Background: the front panel and face of a small walking robot. Heights are from the top of the base, widths from the centre line.
- The base, 3 mm thick, has two slots 24.25 x 3.25 mm, centred 18 mm either side.
- A circuit board, 65 x 63 mm, sits flat behind, centred 37.7 mm up, on four M3 screws at 58 x 55 mm. Its front parts must show and reach through: with the solder tails beside them they span 60 mm across, and from 30.3 mm below its centre to 29.1 mm above.
- Two sensor cans, 16 mm across, look out 13 mm either side, 82.5 mm up.
- M3 arm pivots: 37 mm either side, 34.4 mm up.
- M3 spacers to the rear panel: 35.5 mm either side, 21.2 mm up.
- Loads: 20 N down on the top edge; 30 N down on the board's socket, 11.8 mm in front of the board; 10 N back, 40.7 mm up.
- Classroom use; 400 a year.

Everything here is a flat pattern of holes, so a laser cuts it whole from 3 mm MDF, which also suits the base's slots. The plate is 80 x 95 mm with 10 mm top corners.

The window is 61.6 x 62 mm, which clears the board's parts. The board's screws would fall inside it, so a rounded lug reaches in at each corner and leaves 1.6 mm of wood round the hole. The 30 N push tilts the board with 30 × 11.8 = 354 N mm; over 55 mm between the screw rows that is only 3.2 N a screw. The 10 N push bends the tabs at no more than 10 × 40.7 / (48 × 3² / 6) = 5.7 MPa.

Beside the window stand two strips 9.2 mm wide. At the arm pivots 6 mm of each is left, so 20 N gives 20 / (2 × 6 × 3) = 0.6 MPa. The thin spot is outside the pivot hole, with 1.4 mm of wood. The eye holes are 16.4 mm, for an easy fit on the cans.

The model, in build123d:

```python
"""Chest plate."""

from build123d import *

SHEET = 3                                   # MDF, painted red before it is cut
M3_HOLE = 3.2
CHEST_W, CHEST_H, CHEST_R = 80, 95, 10
TAB_W, TAB_X = 24, 18
EYE_X, EYE_Z, EYE_HOLE = 13, 82.5, 16.4     # passes the 16 mm transducers
WINDOW_W, WINDOW_H, WINDOW_Z, WINDOW_R = 61.6, 62, 37.7, 0.8
MOUNT_W, MOUNT_H, LUG_R = 58, 55, 3.2       # the carrier's four screws
SHOULDER_X, SHOULDER_Z = 37, 34.4
SPACER_X, SPACER_Z = 35.5, 21.2
LEFT, RIGHT = -1, 1                         # as seen from the front
SIDES = (LEFT, RIGHT)


def row(count, pitch):
    """Even places about the middle."""
    return [(k - (count - 1) / 2) * pitch for k in range(count)]


MOUNTS = [(x, WINDOW_Z + z) for x in row(2, MOUNT_W) for z in row(2, MOUNT_H)]

with BuildPart() as part:
    with BuildSketch() as plan:
        Rectangle(CHEST_W, CHEST_H, align=(Align.CENTER, Align.MIN))
        fillet(plan.vertices().group_by(Axis.Y)[-1], CHEST_R)
        with GridLocations(2 * TAB_X, 0, 2, 1):
            Rectangle(TAB_W, SHEET, align=(Align.CENTER, Align.MAX))
    extrude(amount=SHEET)
    with BuildSketch() as window:
        with Locations((0, WINDOW_Z)):
            Rectangle(WINDOW_W, WINDOW_H)
            with GridLocations(WINDOW_W, WINDOW_H, 2, 2):
                RectangleRounded(WINDOW_W - MOUNT_W + 2 * LUG_R, WINDOW_H - MOUNT_H + 2 * LUG_R, LUG_R, mode=Mode.SUBTRACT)
        fillet([v for v in window.vertices() if abs(v.X) > WINDOW_W / 2 - 0.01 or abs(v.Y - WINDOW_Z) > WINDOW_H / 2 - 0.01], WINDOW_R)
    extrude(amount=SHEET, mode=Mode.SUBTRACT)
    with Locations(*[(s * EYE_X, EYE_Z) for s in SIDES]):
        Hole(EYE_HOLE / 2)
    with Locations(*MOUNTS, *[(s * SHOULDER_X, SHOULDER_Z) for s in SIDES], *[(s * SPACER_X, SPACER_Z) for s in SIDES]):
        Hole(M3_HOLE / 2)

result = part.part
```
